One bar across a robot's lid carries its tilting tool post and also shares out compressed air. Positions run along it from the post's middle, right positive as seen from the front.

- Post: a clamp with a 22 mm bore, 32 mm wide, tilting through 60 degrees and reset before each pass.
- Left support: a 22 mm cradle, 26 mm wide, centred at -48.5 mm, with M4 screws from below at -55.5 and -41.5 mm.
- Right support: a 16 mm bore from 44 to 53 mm.
- Air enters at the right end through a G1/8 elbow with a 6 mm thread.
- Two 6 mm hoses leave by M7 fittings, thread 5 mm, hexagon 9 mm, on either side of the post. They come from above and behind, and must not kink as the post tilts.
- 12 bar in use, 17 bar in test; the clamp's twist is up to 15 N m.
- Compressed air may carry water.

The clamp needs a hard, smooth surface and the air may be damp, so this is 303 stainless bar, turned and polished. The main diameter is 21.96 mm, stepped to 15.96 mm at the right, where the shoulder meets the support.

The air way is drilled from the right end, 8.8 mm wide and 83 mm deep, and stops at -30 mm. Beyond it the bar is solid, so the two M4 holes in the underside can't leak.

The M7 ports sit at ±27 mm. Their sealing faces are sunk to 9.4 mm from the axis, where an 11 mm circle is just complete on the round bar. That leaves 5 mm of thread above the air way, as long as the fitting's stud. The faces end 5.5 mm from the clamp.

Both ports lean back 45 degrees, between the hoses' two directions, which keeps the loops open.

The model, in build123d:

```python
"""Cross tube. Along z as it is turned; +x is up on the robot."""

from build123d import *

PITCH = {2: 0.4, 3: 0.5, 4: 0.7, 5: 0.8, 6: 1, 7: 1, 8: 1.25, 9.73: 0.907, 12: 1, 13.16: 1.337, 16: 1.5}
TAP_DRILL = {2: 1.6, 3: 2.5, 4: 3.3, 5: 4.2, 6: 5, 7: 6, 9.73: 8.8, 12: 11, 13.16: 11.8}
G18 = 9.73
DRILL_POINT = 0.3  # length of a 118 degree point, in diameters
SLIP = 0.04  # taken off a spigot
FOOT_X = 48.5
TUBE_D = 22
TUBE_LEFT = -66
PILLOW_W = 9
JOURNAL_D = 16
TUBE_SHOULDER, TUBE_RIGHT = FOOT_X - PILLOW_W / 2, FOOT_X + PILLOW_W / 2
TUBE_OUTSIDE = [(TUBE_D - SLIP - 1.6, TUBE_LEFT), (TUBE_D - SLIP, TUBE_LEFT + 0.8), (TUBE_D - SLIP, TUBE_SHOULDER - 0.4), (TUBE_D - SLIP - 0.8, TUBE_SHOULDER), (JOURNAL_D - SLIP, TUBE_SHOULDER), (JOURNAL_D - SLIP, TUBE_RIGHT - 0.4), (JOURNAL_D - SLIP - 0.8, TUBE_RIGHT)]
TUBE_PORTS, PORT_FACE_D, TUBE_PORT_R = (-27, 27), 11, 9.4  # each port's face is sunk until it is a whole circle, 2 wider than the fitting's hexagon
ARM_PORT, PORT_LEAN = 7, 45  # M7; the tube's ports lean back, so that the loops stay open as the post tilts
TUBE_BORE_END = -30
TUBE_END_TAP = 7.5
TUBE_SCREWS = (-7, 7)
TUBE_SCREW_TAP = 7.8
UP, DOWN = (Align.CENTER, Align.CENTER, Align.MIN), (Align.CENTER, Align.CENTER, Align.MAX)


def half_section(outside, inside=()):
    """The section of a turned piece, from lists of (diameter, z) that both rise in z."""
    inside = inside or [(0, outside[0][1]), (0, outside[-1][1])]
    with BuildSketch(Plane.XZ) as section:
        Polygon(*[(d / 2, z) for d, z in [*outside, *reversed(inside)]], align=None)
    return section.sketch


def drill_depth(d, depth):
    """How deep a hole is drilled for a thread of that depth."""
    return round(depth + 2 * PITCH[d], 1)


def drilled(d, depth):
    """A blind hole down from z = 0, with the drill's point."""
    with BuildPart() as hole:
        revolve(half_section([(0, -depth - DRILL_POINT * d), (d, -depth), (d, 0)], [(0, 0)]), Axis.Z)
    return hole.part


def tapped(d, depth, drill=None):
    """A tapped hole down from z = 0: the thread at its major diameter, and the tap drill beyond it."""
    with BuildPart() as hole:
        add(drilled(TAP_DRILL[d], drill or drill_depth(d, depth)))
        Cylinder(d / 2, depth, align=DOWN)
    return hole.part


TUBE_SEATS = [Rot(0, 0, -PORT_LEAN) * Pos(TUBE_PORT_R, 0, z) * Rot(0, 90, 0) for z in TUBE_PORTS]

with BuildPart() as tube:
    revolve(half_section(TUBE_OUTSIDE), Axis.Z)
    with Locations((0, 0, TUBE_RIGHT)):
        add(tapped(G18, TUBE_END_TAP, TUBE_RIGHT - TUBE_BORE_END), mode=Mode.SUBTRACT)
    with Locations(*TUBE_SEATS):
        Cylinder(PORT_FACE_D / 2, TUBE_D, align=UP, mode=Mode.SUBTRACT)
        Cylinder(ARM_PORT / 2, TUBE_PORT_R, align=DOWN, mode=Mode.SUBTRACT)
    with Locations(*[Location((-TUBE_D / 2, 0, z - FOOT_X), (0, -90, 0)) for z in TUBE_SCREWS]):
        add(tapped(4, TUBE_SCREW_TAP), mode=Mode.SUBTRACT)

result = tube.part
```
